Under the picture of a rack-mounted screen are five push buttons for its menu. This part is what the finger touches, and it passes the push to five small switches.

Datum: the inner face of the front sheet, z 0, outward positive; x 0 and y 0 at the window's centre.
- The sheet is 1 thick, with a window 106 x 18.
- The circuit board's face is at z -4.4. It is 1.6 thick, with holes 3.2 in diameter at x ±53, y 0.
- Switches stand at x -38.8, -19.4, 0, 19.4 and 38.8, y 0, with their tops at z -1.9. They must not be pressed at rest.
- When the screen is folded shut, other parts come as near as z 2.5.
- The window must be closed against dust, and no button may fall out.
- Dry rooms, 0 to 40 °C; 3,000 a year.

Five loose buttons would need guides and springs. One silicone moulding replaces them: the rubber is its own spring, and it closes the window.

It is a shallow tray, 111 x 23, so 2.5 of it lies behind the sheet all round and it cannot come out forwards. Its rim stands on the board, 4.4 deep, which holds the face against the sheet. The face itself is only 0.8 thick, so it gives under a finger.

The buttons are 11 across and rise 1.2, which is 0.2 proud of the sheet: easy to feel, yet clear of the parts opposite when shut. Behind each one a plunger 3 across ends at z -1.7, 0.2 short of its switch.

Two pegs, 3.1 across, go through the board's holes and keep the plungers over the switches.

CAD program (CadQuery, mm):

```python
"""Menu keypad."""

import cadquery as cq

SIDES = (1, -1)  # right, left
BOARD_T = 1.6
DECK_Z = 20
PAD_T = 2
SWITCH_H = 2.5
PIVOT = cq.Vector(0, 368, 27)
LID_T = 1
FACE_Z = DECK_Z + PAD_T - PIVOT.z
BACK_Z = 16
MENU_WINDOW = (106, 18)
MENU_PITCH = 19.4
MENU_BUTTON_D = 11
MENU_BUTTONS, MENU_PAD = [(k * MENU_PITCH, 0) for k in range(-2, 3)], (MENU_WINDOW[0] + 5, MENU_WINDOW[1] + 5)
MENU_Z = BACK_Z - 14


def pegs(pad, at=(0, 0)):
    """Where a keypad's pegs go through its board."""
    return [(at[0] + s * (pad[0] / 2 - 2.5), at[1]) for s in SIDES]


size = MENU_PAD
buttons = MENU_BUTTONS
room = MENU_Z - BOARD_T - FACE_Z - LID_T

pad = cq.Workplane("XY").rect(*size).extrude(-room).edges("|Z").fillet(2)
hollow = (
    cq.Workplane("XY")
    .workplane(offset=-0.8)
    .rect(size[0] - 3, size[1] - 3)
    .extrude(-room)
    .edges("|Z")
    .fillet(1)
)
caps = (
    cq.Workplane("XY")
    .pushPoints(buttons)
    .circle(MENU_BUTTON_D / 2)
    .extrude(1.2)
    .faces(">Z")
    .edges()
    .fillet(0.5)
)
plungers = cq.Workplane("XY").pushPoints(buttons).circle(1.5).extrude(-(room - SWITCH_H - 0.2))
posts = cq.Workplane("XY").pushPoints(pegs(size)).circle(1.55).extrude(-(room + BOARD_T + 0.5))

result = pad.cut(hollow).union(caps).union(plungers).union(posts)
```
